We have an outdoor control box, hosed down now and then, and need the seal between box and lid.

From the box's centre, the rim is 150 x 96 mm outside with 9 mm corners, and its wall is 7 mm wide, but only 5.5 along stretches of three sides. The lid is flat and has the same outline. Four shoulder screws stand at the corners of a 134 x 80 mm rectangle; their 6 mm shoulders pass through the joint and hold the lid exactly 2 mm off the rim. Round posts, 11 mm across, rise to the rim's height around the screws. The box is opened for service, so the seal must come off and go back. IP65 is asked. Quantity: 300 a year.

With only four screws the lid can't press hard between them, so the seal has to be soft. Closed-cell EPDM foam, 3 mm thick, is squeezed to 2 by the fixed gap: a third, with little force on the lid. The gap is the same each time that it is refitted, but the foam takes a set in service: a frame that no longer springs back to 2.5 mm, where the squeeze is down to a fifth, is replaced.

The frame follows the rim, 7 mm wide. At each screw it grows an eye of 13 mm, which covers the post. The hole is 6.6 mm for the 6 mm shoulder, so at least 3.2 mm of foam is left all round it. The 11 mm post backs 2.2 mm of that, and this squeezed ring keeps water that creeps down a screw from the inside.

It is cut by laser from sheet in one piece. That leaves no joint in the frame to leak, and needs no tool.

The part in FreeCAD (millimetres):

```python
"""Box gasket."""

import FreeCAD as App
import Part
from FreeCAD import Vector

BOX_L = 150
BOX_W = 96
BOX_WALL = 7
BOX_CORNER = 9
BOX_SCREWS = (134, 80)
FOAM_T = 3
LID_SHOULDER_D = 6
CLEAR = {3: 3.4, 4: 4.5, 5: 5.5, 6: 6.6, 8: 9, 10: 11}


def grid(w, h, z=0.0):
    return [Vector(sx * w / 2, sy * h / 2, z) for sx, sy in ((1, 1), (-1, 1), (-1, -1), (1, -1))]


def box_block(height, inset=0.0):
    length = BOX_L - 2 * inset
    width = BOX_W - 2 * inset
    block = Part.makeBox(length, width, height, Vector(-length / 2, -width / 2, 0))
    corners = [e for e in block.Edges if abs(e.CenterOfMass.z - height / 2) < 1e-6]
    return block.makeFillet(max(BOX_CORNER - inset, 4), corners)


points = grid(*BOX_SCREWS)
bosses = [Part.makeCylinder(6.5, FOAM_T, p) for p in points]
holes = [Part.makeCylinder(CLEAR[LID_SHOULDER_D] / 2, FOAM_T, p) for p in points]

part = box_block(FOAM_T).cut(box_block(FOAM_T, BOX_WALL))
part = part.multiFuse(bosses).removeSplitter()
part = part.cut(holes)

result = part
Part.show(result)
```
